- The straight part of a robot's forearm, between elbow casting and wrist housing, with the cables inside.
- Datum: the wrist housing's end face, z = 0; 0° at its dowel.
- Wrist end: recess 71 mm across and 2 mm deep; in its floor eight M3 threads, 5.7 mm deep, on a 56 mm circle from 22.5°, and a 3 mm dowel at radius 28, standing 4 mm proud. Cables come through a 46 mm pocket.
- Elbow end: shoulder at z = 136, 76 mm across, with a spigot 67.9 mm in diameter and 16 mm long pointing back. It has a hole for a 4 mm pin at z = 128, 0°.
- Bending up to 107 N m, twist up to 36 N m.
- Smooth outside, under 100 mm across; people may touch it. IP66.
- 1,000 a year.

Since people may touch the arm, no screw should show. I put the wrist's eight M3 on an inner flange and drive them through the open elbow end before the elbow goes on. They hold 8 × 2,650 × 0.15 × 0.028 = 89 N m of twist against 36. Bending of 107 N m pulls at the most loaded screw with 4 × 107 / (8 × 0.056) = 955 N, well under its 2,650 N of preload. Flange sealant on the screwed face seals this end.

That closes the way to a second flange, so the elbow's spigot is bonded in the 68 mm bore with retaining compound. At 36 N m of twist the bond sees about 0.3 MPa, and at 107 N m of bending 107,000 / (π × 34² × 16) = 1.8 MPa, still a fraction of what such a compound holds. It seals too. A 4 mm pin through the wall clocks the elbow and secures it.

The tube is turned from 6061-T6, 76 mm outside to run flush with the elbow. With a 4 mm wall, 107 N m bends it with about 7 MPa, so it is stiff rather than highly stressed. The flange, 5.5 mm thick, has a 70.93 mm pilot for the recess and a 46 mm opening for the cables. Powder coating finishes the outside.

The part in build123d (millimetres):

```python
"""Forearm tube."""

from types import SimpleNamespace
from build123d import *

FOREARM = 240
FIT = 0.02
PILOT = 0.07
LEAD_IN = 0.3
RELIEF = 0.2  # a shoulder stands back so far, so that only the screwed face seats
CLEARANCE = {2: 2.4, 2.5: 2.9, 3: 3.4, 4: 4.5, 5: 5.5, 6: 6.6}
COUNTERBORE = {2: 4.2, 3: 6, 4: 8, 6: 11}
RECESS, FACE_SCREWS, FACE_START = 2, 8, 22.5  # joint face
DOWEL_D = 3
MOUTH_PLAY = 0.4
GLAND = 1.6
BEARING_RECESS = 1
TUBE_STEP = 0.4
SPIGOT = 2
SEAL_LIP = 0.8
FLUTE_R = 3
QUARTERS = (0, 90, 180, 270)
SLEEVE_FLANGE, SLEEVE_WALL, REAR_WALL, END_TURNS, WASHER_T, BEARING_LIP = 2, 2, 4, 4, 0.7, 1
WAVE_RECESS = 5
SHAFT_NOSE = 1.5


def joint_size(**sizes):
    """A drive joint's sizes, with those that follow from them. The tube uses only branch, branch_d, flange_d, pocket_d, face_circle and face_m; the rest shape the drives."""
    j = SimpleNamespace(**sizes)
    j.branch_d, j.flange_d, j.cap_circle, j.bore = j.d - 1, j.d - 6, j.d - 8, j.d - 12
    j.flange_circle, j.mouth, j.seal_groove = j.bore, j.flange_d + MOUTH_PLAY, j.flange_d - PILOT + 2 * GLAND
    j.rim_z = j.neck + j.rim
    j.bearing_z = j.flange_t - BEARING_RECESS
    j.hub_z = j.bearing_z + j.bearing_w
    j.spline_z = j.hub_z + j.cup_l
    j.plate_z = j.spline_z + j.spline_t
    j.sleeve_z = j.plate_z + j.plate_t
    j.web_z = j.sleeve_z + SLEEVE_FLANGE
    j.room_z = j.web_z + j.web_t
    j.seal_z = j.plate_z + SPIGOT + RELIEF + SEAL_LIP
    j.ball_z = j.seal_z + j.seal_w + RELIEF
    j.clip_z = j.ball_z + j.ball_w
    j.stator_z = j.clip_z + 2.3
    j.wall_z = j.stator_z + j.stack + END_TURNS + 0.5
    j.rear_z = j.wall_z + REAR_WALL
    j.wave_z = j.hub_z + j.hub_t + j.hub_m + 1.5
    j.shaft_z = j.wave_z + WAVE_RECESS - SHAFT_NOSE
    j.shaft_end_d, j.tube_end_d, j.ball_boss, j.brake_hex = j.journal - 1, j.tube_d - TUBE_STEP, j.ball_d + 4, j.journal + 3
    j.shaft_groove = j.shaft_end_d - 0.8
    j.boss_top = j.ball_w + WASHER_T + BEARING_LIP - REAR_WALL
    j.sleeve_d = j.stator_d + 2 * SLEEVE_WALL
    j.lug_circle, j.flute_root = (j.sleeve_d + j.bore) / 2, j.flange_circle / 2 - FLUTE_R
    j.housing_angles = [quarter + angle for quarter in QUARTERS for angle in j.lug_screws]
    j.sleeve_angles = [quarter + j.sleeve_start for quarter in QUARTERS[1:]]
    j.face_thread = j.arm_screw - ARM_FLANGE - RECESS + 1.2
    return j


ARM_WALL, ARM_FLANGE = 4, 3.5
LARGE = joint_size(
    name="Large", d=88, neck=63, branch=54, rim=50.5, cap_h=15.5, cap_screw=20,
    face_circle=65, face_m=4, arm_screw=12, flange_screws=12, pocket_d=54, flange_t=6, boss_d=36, boss_h=3, tube_d=14, tube_seal_d=26,
    inner_d=50, outer_d=70, bearing_w=12, gear_bore=16,  # crossed roller bearing
    gear=20, cup_d=50.4, cup_l=21.5, hub_d=33, hub_t=3.5, hub_circle=24, hub_screws=8, hub_m=5, hub_screw=25, dowel_circle=28, hub_dowel=20, wave_hub=30,
    spline_d=70, spline_t=7.5, spline_pilot=54, spline_spigot=3, spline_circle=62, spline_screws=16, spline_screw=40, spline_seat=2.8, spline_spot=6,
    plate_t=6, flute_w=7, web_t=4.5, housing_m=3, housing_screw=12, lug_screws=(8.5, 38.5, 51.5, 81.5), lug_dowel=16, sleeve_start=17,
    stator_d=60, stator_bore=38, stack=20, journal=20, rotor_seat=23, shaft_bore=15, ball="6804", ball_d=32, ball_w=7, preload=150, seal_d=26, seal_w=4,
    brake_d=50, post_r=28, x_ring="042", motor_nm=0.85, brake_nm=1.2, rated=64, peak=107)
SMALL = joint_size(
    name="Small", d=77, neck=52, branch=50, rim=44.5, cap_h=11.5, cap_screw=16,
    face_circle=56, face_m=3, arm_screw=10, flange_screws=6, pocket_d=46, flange_t=5, boss_d=30, boss_h=2, tube_d=10, tube_seal_d=20,
    inner_d=33, outer_d=55, bearing_w=11, gear_bore=11,  # crossed roller bearing
    gear=14, cup_d=35, cup_l=17.5, hub_d=25, hub_t=2.5, hub_circle=18, hub_screws=6, hub_m=4, hub_screw=20, dowel_circle=20, hub_dowel=18, wave_hub=24,
    spline_d=50, spline_t=6, spline_pilot=38, spline_spigot=2, spline_circle=44, spline_screws=8, spline_screw=35, spline_seat=5, spline_spot=7,
    plate_t=5, flute_w=9, web_t=3, housing_m=2.5, housing_screw=10, lug_screws=(15, 75), lug_dowel=45, sleeve_start=45,
    stator_d=50, stator_bore=30, stack=8, journal=15, rotor_seat=17, shaft_bore=11, ball="6802", ball_d=24, ball_w=5, preload=80, seal_d=21, seal_w=3,
    brake_d=40, post_r=23, x_ring="040", motor_nm=0.25, brake_nm=0.3, rated=12, peak=36)
FOREARM_TUBE_L = FOREARM - LARGE.branch - SMALL.branch
SPIGOT_L = 16
PIN_D = 4
FOREARM_BORE = SMALL.branch_d - 2 * ARM_WALL
UP = (Align.CENTER, Align.CENTER, Align.MIN)
CUT = Mode.SUBTRACT


def section(*corners):
    """A half section through the axis, from its corners (diameter, height)."""
    with BuildSketch(Plane.XZ) as sketch:
        Polygon(*[(d / 2, z) for d, z in corners], align=None)
    return sketch.sketch


def disc(d, z0, z1, mode=Mode.ADD):
    with Locations((0, 0, min(z0, z1))):
        Cylinder(d / 2, abs(z1 - z0), align=UP, mode=mode)


def bore(d, z0, z1):
    disc(d, z0, z1, CUT)


def rims(builder, *places):
    """The round edges about the axis at these (diameter, height)."""
    return [e for e in builder.edges().filter_by(GeomType.CIRCLE)
            if any(abs(2 * e.radius - d) < 0.001 and (e.arc_center - Vector(0, 0, z)).length < 0.001 for d, z in places)]


def ring_of(d, count, start=0):
    """Places on a bolt circle."""
    return [Rot(0, 0, start + 360 * k / count) * Pos(d / 2, 0) for k in range(count)]


def radial(angle, r, z):
    """A place whose z points away from the axis."""
    return Rot(0, 0, angle) * Pos(r, 0, z) * Rot(0, 90, 0)


def face_ring(j):
    return ring_of(j.face_circle, FACE_SCREWS, FACE_START)


def face_dowel(j):
    return Pos(j.face_circle / 2, 0)


SPIGOT_PIN = radial(180, SMALL.branch_d / 2, SPIGOT_L / 2)  # in the crook of the elbow
TUBE_TO_SPIGOT = Pos(0, 0, FOREARM_TUBE_L) * Rot(0, 180, 0)


def face_holes(j, seat, top):
    """The screw holes of the tube's flange, which is screwed to the wrist housing."""
    with Locations(face_ring(j)):
        bore(CLEARANCE[j.face_m], -RECESS, seat)
        if top > seat:
            bore(COUNTERBORE[j.face_m], seat, top)


j = SMALL
pilot = j.flange_d - PILOT
with BuildPart() as part:
    revolve(section((j.pocket_d, -RECESS), (pilot, -RECESS), (pilot, RELIEF), (j.branch_d, RELIEF), (j.branch_d, FOREARM_TUBE_L), (FOREARM_BORE, FOREARM_TUBE_L),
                    (FOREARM_BORE, ARM_FLANGE), (j.pocket_d, ARM_FLANGE)), Axis.Z)
    chamfer(rims(part, (pilot, -RECESS), (j.branch_d, RELIEF), (j.branch_d, FOREARM_TUBE_L), (j.pocket_d, -RECESS), (FOREARM_BORE, FOREARM_TUBE_L)), LEAD_IN)
    # inner flange, and the cross pin that clocks and secures the elbow
    face_holes(j, ARM_FLANGE, ARM_FLANGE)
    with Locations(face_dowel(j)):
        bore(DOWEL_D + FIT, -RECESS, ARM_FLANGE)
    with Locations(TUBE_TO_SPIGOT * SPIGOT_PIN):
        bore(PIN_D + FIT, 0, -2 * ARM_WALL)

result = part.part
```
